- One of eight springs in an RJ45 jack; it carries a signal from the plug's blade to the board. Datum: its plug lane at x = 0, the jack's front at y = 0, the board's top at z = 0.
- Plug: grooves at 1.02 pitch. Its blade comes from the front and presses the spring down 0.8 to 1.2 mm; at least 1 N is needed, at 1.5 A.
- Comb above the tip: y = 11.5 to 12.7, roof at z = 7.6, groove 0.58 wide. The idle spring must press on it.
- Board: 1.6 thick, plated hole of 0.8 at x = 1.02, y = 12.4.
- Carrier: floor at z = 0.8, groove 0.58 wide along x = 1.02. The spring must hold there until soldered.
- Partner spring: it changes lanes the other way, and its upright part, 0.5 thick, is centred on y = 4. The two must not touch.
- 2.16 million a year.

Changing lanes while passing round a partner is what shapes this spring. Its leg runs forward in the tail's lane to a nose centred on y = 3, steps across by 1.02 while it rises, and returns as an arm at 22.5 degrees. The uprights are then 1 apart, with 0.5 between their faces.

It is stamped from 0.5 phosphor bronze, spring temper, 0.48 wide to enter the plug's grooves, and gold plated. Bends have an inside radius of 1, twice the thickness. The arm is 10 long in y, about 1.65 N/mm at its tip as a plain cantilever. I estimate 1.1 to 2 N at the plug, to be tested. Drawn free, it stands 0.37 above the comb's roof, which gives the preload.

A barb 0.68 wide bites 0.05 a side in the carrier. The tail's diagonal of 0.69 passes the 0.8 hole, and its tip tapers to half width to find it. At 1.5 A the section carries 6.3 A/mm², so heating needs a test.

CAD program (CadQuery, mm):

```python
"""Long contact."""

from math import radians, tan
import cadquery as cq

TAIL_L, TIP_L = 3, 0.6  # of the solder tail, below the board's top, and of its tip, which tapers to half width to find the hole
JACK_H = 14.6
JACK_D = 17.5
SLIT = 0.58
PIN_PITCH = 1.02
INSERT_FLOOR = 0.8
BITE = 0.05
CONTACT_W, CONTACT_T, CONTACT_R, CONTACT_TIP = 0.48, 0.5, 1, 13
ROW_Y, ROW_PITCH = 10.8, 1.6  # three rows of tails, whose pads stand over 0.6 apart for the solder wave
LONG = (3, 22.5, ROW_Y + ROW_PITCH, PIN_PITCH)
JOG_Z, JOG_SWELL = (INSERT_FLOOR + 0.7, INSERT_FLOOR + 2.6), 0.15  # the nose steps across between these heights, and is wider there
LUG_W, LUG_Y = SLIT + 2 * BITE, (-2.4, -1.5)  # barbs on its lower leg, from the tail; a shoe reaches under the arm from behind and presses them home


def contact_line(kind):
    nose, slope, tail_y, _ = kind
    leg, r = INSERT_FLOOR + CONTACT_T / 2, CONTACT_R + CONTACT_T / 2
    knee = leg + r + 1.1 * CONTACT_T + r * tan(radians(45 - slope / 2))
    return [(tail_y, -TAIL_L), (tail_y, leg), (nose, leg), (nose, knee), (CONTACT_TIP, knee + (CONTACT_TIP - nose) * tan(radians(slope)))]


def tip_edge(tail_x, side):
    """x and z where one edge of a contact's pointed tail begins, and where it reaches the full width."""
    return [(tail_x + side * CONTACT_W / 4, -TAIL_L), (tail_x + side * CONTACT_W / 2, TIP_L - TAIL_L)]


def jog_edge(tail_x, side):
    """x and z where one edge of a contact leaves the tail's lane, and where it reaches the arm's."""
    swell = JOG_SWELL * side * tail_x / PIN_PITCH
    return [(tail_x + side * CONTACT_W / 2, JOG_Z[0] + swell), (side * CONTACT_W / 2, JOG_Z[1] + swell)]


def beside(line, d):
    """Points of a line at a distance to the left of another, with sharp corners."""
    points = [cq.Vector(*p) for p in line]
    along = [(b - a).normalized() for a, b in zip(points, points[1:])]
    normals = [cq.Vector(-v.y, v.x) for v in along]
    corners = zip(points, normals[:1] + normals, normals + normals[-1:])
    return [(p + (m + n) * (d / (1 + m.dot(n)))).toTuple()[:2] for p, m, n in corners]


def edges_at(points):
    """Selector of the edges across the sheet at these y and z."""
    first, *others = [cq.selectors.NearestToPointSelector((0, y, z)) for y, z in points]
    return sum(others, first)


kind = LONG

_, _, tail_y, tail_x = kind
right, left = [[*tip_edge(tail_x, s), *jog_edge(tail_x, s), (s * CONTACT_W / 2, JACK_H)] for s in (1, -1)]

# The sheet turns left at the tail, then right at the nose and the knee
line = contact_line(kind)
near, far = beside(line, CONTACT_T / 2), beside(line, -CONTACT_T / 2)
sheet = (
    cq.Workplane("YZ")
    .polyline(near + far[::-1])
    .close()
    .extrude(2 * PIN_PITCH, both=True)
    .edges(edges_at([near[1], far[2], far[3]]))
    .fillet(CONTACT_R)
    .edges(edges_at([far[1], near[2], near[3]]))
    .fillet(CONTACT_R + CONTACT_T)
)

outline = cq.Workplane("XZ").polyline(right + left[::-1]).close().extrude(-JACK_D)

lug = cq.Workplane("XY", origin=(tail_x, tail_y + sum(LUG_Y) / 2, INSERT_FLOOR)).box(
    LUG_W, LUG_Y[1] - LUG_Y[0], CONTACT_T, centered=(True, True, False)
)

result = sheet.intersect(outline).union(lug)
```
